Oil leaves a lubrication pump through its lid here, from a tube inside the tank to the customer's tube outside.

- The lid is 3 mm steel, powder coated, with a plain 12.5 mm hole.
- From above comes a 6 mm tube in an M10x1 double-cone port. The customer tightens and loosens its nut with a spanner, so the part must be held against turning.
- From below comes a 4 mm tube in an M8x1 double-cone port. It ends 4.5 mm below the lid's top face, and it enters its port by 12.5 mm.
- Both tubes are vertical and on the hole's axis.
- Pressure is 2.0 MPa, and 2.5 MPa at worst; up to 0.6 L/min of thin mineral oil.
- Coolant splashes from above; 5 to 40 °C.
- The yearly number is 3,000.

Two ports on one axis make this a lathe part. Brass from hexagon bar cuts clean cones for the ferrules and does not rust under coolant.

The 14 mm hexagon is the head, 11 mm high, on which a spanner holds while the customer turns his nut. Below it an M12x1 shank, 17 mm long, passes the 12.5 mm hole and takes a thin nut under the lid. A 2 mm relief under the head lets the head seat flat. The shank's length puts the lower port's mouth where the inner tube, 12.5 mm deep, ends 4.5 mm below the lid's top.

The upper port reaches 13.5 mm down from the head's top. That leaves 2 mm between the two sockets, joined by a 3 mm hole, so each tube has its own stop.

The small bar has a price: the head bears on the lid with a ring only about 0.5 mm wide, so the lower nut must be tightened with care. That ring is also all that keeps splashes out of the hole.

The part in build123d (millimetres):

```python
"""Bulkhead adaptor."""

from math import radians, tan
from build123d import *

CUT = Mode.SUBTRACT
DRAFT = 0.5
HEX_FACE = 0.96
SEAT_D = 3
TUBE_D = 4
TUBE_IN = 12.5
CONE_AT = 8.5
FITTING_AF = 14
ADAPTOR_HEAD = 11
ADAPTOR_SHANK = 17
OUTLET_PORT = (6, 1)


def lean(height, angle=DRAFT):
    return abs(height) * tan(radians(angle))


DOWN = Rot(180, 0, 0)


def turned(*profile, mode=Mode.ADD):
    with BuildPart() as feature:
        with BuildSketch(Plane.XZ):
            Polygon(*profile, align=None)
        revolve(axis=Axis.Z)
    add(feature.part, mode=mode)


def hexagon(af, z0, z1, mode=Mode.ADD):
    with BuildPart() as feature:
        with BuildSketch(Plane.XY.offset(z0)):
            RegularPolygon(af / 2, 6, major_radius=False)
        extrude(amount=z1 - z0)
    add(feature.part, mode=mode)


def hex_head(af, height):
    """A hexagon on z = 0 with both ends chamfered."""
    hexagon(af, 0, height)
    r, edge = HEX_FACE * af / 2, af / 8
    turned((0, 0), (r, 0), (r + edge, edge / 2), (r + edge, height - edge / 2), (r, height), (0, height), mode=Mode.INTERSECT)


def boss(d, z0, z1, taper=0, mode=Mode.ADD):
    turned((0, z0), (d / 2, z0), (d / 2 - lean(z1 - z0, taper), z1), (0, z1), mode=mode)


def bore(d, z0, z1, taper=0):
    boss(d, z0, z1, taper, CUT)


def nipple(d, length):
    """A thread of pitch 1 under z = 0, with its relief and chamfer."""
    r = d / 2
    turned((0, 0), (r - 0.75, 0), (r - 0.75, -2), (r, -2), (r, 0.75 - length), (r - 0.75, -length), (0, -length))


def tube_port(tube=TUBE_D, deeper=0):
    """A double-cone port under z = 0, after DIN 3854: thread (tube + 4) x 1, 60 degree seat, socket."""
    seat = -CONE_AT - deeper
    bore(tube + 4, 0, seat + 1.5)
    bore(tube + 3, 0, seat)
    bore(tube + 1.8, seat, seat - 2, 30)
    bore(tube + 0.1, 0, -TUBE_IN - deeper)


def bulkhead():
    """An adaptor through the lid, with a port for the inner tube below."""
    hex_head(FITTING_AF, ADAPTOR_HEAD)
    nipple(12, ADAPTOR_SHANK)
    bore(SEAT_D, -ADAPTOR_SHANK, ADAPTOR_HEAD)
    with Locations(Pos(0, 0, -ADAPTOR_SHANK) * DOWN):
        tube_port()


with BuildPart() as adaptor:
    bulkhead()
    with Locations((0, 0, ADAPTOR_HEAD)):
        tube_port(*OUTLET_PORT)

result = adaptor.part
```
